A toggle lever pulls this half ring down over two KF25 vacuum flanges. Positions are for the clamped state, from the pipe axis in the middle plane: x toward the hinge, y toward the crown.

Requirements:
- Seat on 40 mm rims with 15° cones, stack 9.9 mm; a 28 mm tube passes through.
- Turn on a 4.5 mm rivet at (27.5, 0), sharing the width with a mating ear beyond the middle plane.
- Carry the lever's nose, 2.5 mm radius and 16 mm wide, centred at (-32.9, 5.7). It presses down with up to 480 N while rocking.
- Keep the nose from escaping toward -x when it rises by up to 3.2 mm.
- Offer the lever's hook an edge to pull on while the jaw is 10° open.
- Stop the lever's heel at y = 11.9, near x = -26.
- Stay clear of the lower lug's face at y = -2.4, and pass between link cheeks 16.3 mm apart.
- Work dry at -18 to 149 °C. Quantity: 10,000 a year.

The nose decides the lug. It rocks in a hollow of 2.8 mm radius, slightly larger than the nose, behind a lip 3.5 mm high. That is more than the 3.2 mm the nose can rise. The lip's 1.3 mm rounded crest also gives the hook its edge, and a wall at 71° leads the nose in.

The jaw is die cast in A380. A slide pulled straight up forms lip and hollow without draft, so they bear over the whole width. The flat ledge beside them stops the heel.

The groove is 9.8 mm wide at 40 mm diameter with 15° flanks. Under the lug about 2 mm stays open to the lower one, so the pull reaches the flanges. The ear starts 0.1 mm off the middle plane and has a 4.6 mm drilled hole for the rivet. At 15.8 mm wide, the jaw clears each link cheek by 0.25 mm.

The model, in FreeCAD:

```python
"""Upper jaw."""

import FreeCAD as App
import Part
from FreeCAD import Vector
from math import copysign, cos, degrees, radians, sin, sqrt, tan

DRAFT, RECESS_DRAFT = 2, 20
EDGE_R = 0.7
INSIDE_R = 0.8
RECESS_R = 0.5
BORE_R, RING_R, FACE_R, JAW_W = 15.7, 26, 22.7, 15.8
HINGE = Vector(27.5, 0)
EAR_END, EAR_TOP, EAR_DROP, SHOULDER = 31.2, 11, 5.2, 6.2
EAR_FLARE = 14
EAR_ROOT = 30
LAP = 0.1  # the ears overlap, each this far off the middle plane
UPPER_SPLIT, LOWER_SPLIT = 1, 2.4
OVERSHUT = 2  # degrees that the empty jaws close further than on flanges
RIBS, RIB_W, RIB_STEP, RIB_ARC = 3, 1, 0.8, 114
FIELD_ARC, PANEL_ARC, FIELD_DEPTH, FIELD_RIM = 60, 54, 0.3, 0.9
MARK, MARK_D, MARK_DEPTH = (24, 8), 5.2, 0.3
FLANGE_R, STACK = 20, 9.9
GROOVE_W, FLANK, ROOT_R, MOUTH_W = 9.8, 15, 22.1, 13.6
RUN_OUT = 12  # degrees by which its ends flare, so that the ears swing clear of the rims
BEARING = 70  # the rims bear on the cone at each crown, from this angle off the split
LEAD_IN = 6  # nearer the split its radius is so much larger, to take a stack not yet squeezed
SEAT = (STACK - GROOVE_W) / 2 / tan(radians(FLANK)) / sin(radians(BEARING))  # from the pipe's axis to the groove's
PIN = Vector(-31, -14)
LINK_W = 19.3
LINK_LEAN = 3
PIVOT = Vector(1.2, 31)
CRANK, CRANK_LEAN = 13.5, 7  # shut on flanges it lies 8 degrees past the link's line
NOSE_R = 2.5
HOLLOW_R, HOLLOW_WALL = 2.8, 71  # the nose rocks in a hollow of the lug, and this wall leads it in
LIP_R, LIP_DRAFT, LIP_WRAP = 1.3, 8, 150  # the lip is higher than the lever's nose can rise
HEEL = Vector(4.8, -7)
SHANK_HOLE = 4.6

ORIGIN, Z = Vector(0, 0, 0), Vector(0, 0, 1)


def polar(radius, angle):
    return Vector(radius * cos(radians(angle)), radius * sin(radians(angle)))


def on_circle(radius, y, side):
    return Vector(side * (radius**2 - y**2) ** 0.5, y)


def turned(point, angle):
    return App.Rotation(Z, angle).multVec(point)


def on_flanges(point):
    """Where a point that moves with the upper jaw goes when flanges are in the clamp."""
    return HINGE + turned(point - HINGE, -OVERSHUT)


RIVET = PIN + turned(PIVOT, LINK_LEAN)
NOSE = polar(CRANK, -90 - CRANK_LEAN)
NOSE_SEAT, LEDGE = on_flanges(RIVET + NOSE), on_flanges(RIVET + HEEL).y
HOLLOW = NOSE_SEAT + Vector(0, HOLLOW_R - NOSE_R)
LIP = HOLLOW + polar(HOLLOW_R + LIP_R, 180 + LIP_DRAFT)


def arc_centre(here, there, radius):
    """The centre of the shorter arc between two points, + clockwise."""
    chord = there - here
    left = Z.cross(chord).normalize()
    return (here + there) * 0.5 - left * copysign(sqrt(radius**2 - chord.Length**2 / 4), radius)


def inward(side, point):
    """The normal of a side at a point, to the left of its way."""
    start, end, centre = side
    if centre is None:
        return Z.cross(end - start).normalize()
    if (start - centre).cross(end - centre).z > 0:
        return (centre - point).normalize()
    return (point - centre).normalize()


def corner_arc(point, radius, before, after):
    """The arc that rounds the corner between two sides, at least one of them straight."""
    if not radius:
        return point, point, None
    bend = copysign(radius, inward(before, point).cross(inward(after, point)).z)
    line, other = (before, after) if before[2] is None else (after, before)
    along = (line[1] - line[0]).normalize()
    middle = point + inward(line, point) * bend
    normal = inward(other, point)
    if other[2] is None:
        step = (bend - (middle - point).dot(normal)) / along.dot(normal)
    else:
        reach = (point + normal * bend - other[2]).Length
        arm = middle - other[2]
        half = along.dot(arm)
        root = sqrt(half**2 - arm.dot(arm) + reach**2)
        step = min(-half - root, -half + root, key=abs)
    middle = middle + along * step
    return middle - inward(before, middle) * bend, middle - inward(after, middle) * bend, middle


def outline(*corners):
    """Sides (start, end, centre of an arc or None), counterclockwise, from corners:
    (point, corner radius), and third the radius of an arc to the next corner, + clockwise."""
    corners = list(corners)
    sides = []
    for (here, _, *arc), (there, *_) in zip(corners, corners[1:] + corners[:1]):
        sides.append((here, there, arc_centre(here, there, *arc) if arc else None))
    rounds = [corner_arc(corner[0], corner[1], sides[i - 1], sides[i]) for i, corner in enumerate(corners)]
    profile = []
    for side, this, following in zip(sides, rounds, rounds[1:] + rounds[:1]):
        if this[2] is not None:
            profile.append(this)
        profile.append((this[1], following[0], side[2]))
    return profile


def draw(profile):
    """The face within an outline."""
    edges = []
    for start, end, centre in profile:
        if centre is None:
            edges.append(Part.LineSegment(start, end).toShape())
        else:
            crown = centre + ((start + end) * 0.5 - centre).normalize() * (start - centre).Length
            edges.append(Part.Arc(start, crown, end).toShape())
    return Part.Face(Part.Wire(edges))


def drafted(profile, height, angle):
    """A solid that stands on an outline, with sides that lean in by this angle."""
    rise, lean = Vector(0, 0, height), height * tan(radians(angle))
    tops = []
    for before, side in zip(profile[-1:] + profile[:-1], profile):
        start = side[0]
        n1, n2 = inward(before, start), inward(side, start)
        tops.append(start + rise + (n1 + n2) * (lean / (1 + n1.dot(n2))))
    faces, upper = [], []
    for (start, end, centre), a, b in zip(profile, tops, tops[1:] + tops[:1]):
        if centre is None:
            faces.append(Part.Face(Part.makePolygon([start, end, b, a, start])))
            upper.append((a, b, None))
        else:
            arm, last = start - centre, end - centre
            slant = Part.LineSegment(start, a).toShape()
            faces.append(slant.revolve(centre, arm.cross(last), degrees(arm.getAngle(last))))
            upper.append((a, b, centre + rise))
    return Part.Solid(Part.Shell(faces + [draw(profile), draw(upper)]))


def sector(inner, outer, arc, corner=RECESS_R):
    a, b = 90 - arc / 2, 90 + arc / 2
    return outline((polar(inner, a), corner), (polar(outer, a), corner, -outer),
                   (polar(outer, b), corner), (polar(inner, b), corner, inner))


def cast_half(profile, parting, top):
    """One side of a casting: drafted from the parting plane, with its outer edge rounded."""
    height = abs(top - parting)
    half = drafted(profile, height, DRAFT)
    half = half.makeFillet(EDGE_R, [e for e in half.Edges if e.CenterOfMass.z > height - 0.001])
    if top < parting:
        half = half.mirror(ORIGIN, Z)
    return half.translated(Vector(0, 0, parting))


def recesses(profile, level, depth):
    """A drafted pocket that goes up into a casting from z = -level, and its mirror image."""
    room = drafted(profile, depth, RECESS_DRAFT)
    return [room.translated(Vector(0, 0, -level)), room.mirror(ORIGIN, Z).translated(Vector(0, 0, level))]


def channel(radius, length, lead_in=0):
    """An arc over +Y, whose sides open by the lead-in and whose ends run out straight."""
    seat, wide = polar(radius, BEARING), radius + lead_in
    start = polar(wide, RUN_OUT) - polar(lead_in, BEARING)
    end = start + polar(length, RUN_OUT - 90)
    return outline((start, 0, -wide), (seat, 0, -radius), (Vector(-seat.x, seat.y), 0, -wide),
                   (Vector(-start.x, start.y), 0), (Vector(-end.x, end.y), 0), (end, 0))


def groove(length=50):
    """The room of the two flanges, open toward -Y."""
    apex = FLANGE_R + GROOVE_W / 2 / tan(radians(FLANK))
    room = drafted(channel(apex, 3 * length, LEAD_IN), MOUTH_W / 2, 90 - FLANK)
    room = room.common(draw(channel(ROOT_R, length)).extrude(Vector(0, 0, MOUTH_W))).removeSplitter()
    # the creases between the root and the flanks, lowest at the crown
    crease = (apex - ROOT_R) * tan(radians(FLANK))
    room = room.makeFillet(INSIDE_R, [e for e in room.Edges if crease - 0.1 < e.CenterOfMass.z < crease + 1])
    room = room.fuse(room.mirror(ORIGIN, Z)).removeSplitter()
    return room.translated(Vector(0, SEAT, 0))


def jaw(lug):
    """A half ring over +Y with its lug toward -X and, toward +X, a hinge ear of half its width."""
    back = [(Vector(EAR_END, EAR_TOP), 4.4), (polar(RING_R, EAR_ROOT), 5, -RING_R), *lug]
    flare = polar(BORE_R, EAR_FLARE)
    foot = flare + polar((flare.y + EAR_DROP) / cos(radians(EAR_FLARE)), EAR_FLARE - 90)
    ear = [(flare, 0), (foot, 5.5), (Vector(EAR_END, -EAR_DROP), 3.5)]
    shoulder = [(on_circle(BORE_R, SHOULDER, 1), 2.5), (Vector(EAR_END, SHOULDER), 1.2)]
    top = JAW_W / 2
    part = cast_half(outline(*back, *ear), LAP, top)
    part = part.fuse(cast_half(outline(*back, *shoulder), LAP, -top)).removeSplitter()
    rooms = [groove()]
    for rib in range(RIBS):  # they step down toward the rim
        band = sector(FACE_R + rib * RIB_W, RING_R + 1, RIB_ARC - 2 * rib)
        rooms += recesses(band, top - rib * RIB_STEP, RIB_STEP)
    field = sector(BORE_R - 1, RING_R, FIELD_ARC)
    panel = sector(BORE_R + FIELD_RIM, FACE_R - FIELD_RIM, PANEL_ARC)
    rooms += recesses(field, top, FIELD_DEPTH)
    rooms += recesses(panel, top - FIELD_DEPTH, FIELD_DEPTH)
    for room in rooms:
        part = part.cut(room)
    return part.removeSplitter()


def side_core(pull, *corners, length=70):
    """What a slide of the die clears along this angle. Free of draft and flash, these faces bear over the whole width."""
    way = polar(length, pull)
    face = draw(outline(*corners, (corners[-1][0] + way, 0), (corners[0][0] + way, 0)))
    return face.translated(Vector(0, 0, -LINK_W / 2)).extrude(Vector(0, 0, LINK_W))


def hollow():
    """The room over the upper lug's lip, its hollow and the wall that leads the nose in."""
    crest, foot = LIP + polar(LIP_R, LIP_WRAP), HOLLOW + polar(HOLLOW_R, HOLLOW_WALL - 90)
    brink = foot + polar((LEDGE - EDGE_R - foot.y) / sin(radians(HOLLOW_WALL)), HOLLOW_WALL)
    return side_core(90, (crest + polar(LIP_R, LIP_WRAP + 90), 0), (crest, 0, LIP_R), (LIP + polar(LIP_R, LIP_DRAFT), 0, -HOLLOW_R),
                     (foot, 0), (brink, 1.5), (brink + polar(2, HOLLOW_WALL / 2), 0))


drilled = True

end = LIP.x - LIP_R
toe, tip = (on_flanges(Vector(x, -LOWER_SPLIT)) for x in (end, PIN.x + 1))  # the lugs meet here only in an empty clamp
lug = [(on_circle(RING_R, LEDGE, -1), 2), (Vector(end, LEDGE), 1.5), (Vector(end, toe.y), 5), (tip, 1.5),
       (Vector(tip.x + 2, UPPER_SPLIT), 1.5), (on_circle(BORE_R, UPPER_SPLIT, -1), 3.5, BORE_R)]
part = jaw(lug).cut(hollow())
mark = Part.makeCone(MARK_D / 2, MARK_D / 2 + MARK_DEPTH * tan(radians(RECESS_DRAFT)), MARK_DEPTH,
                     Vector(*MARK, JAW_W / 2 - MARK_DEPTH))
part = part.cut(mark)
if drilled:
    part = part.cut(Part.makeCylinder(SHANK_HOLE / 2, 2 * JAW_W, HINGE - Vector(0, 0, JAW_W)))

result = part.removeSplitter()
Part.show(result)
```
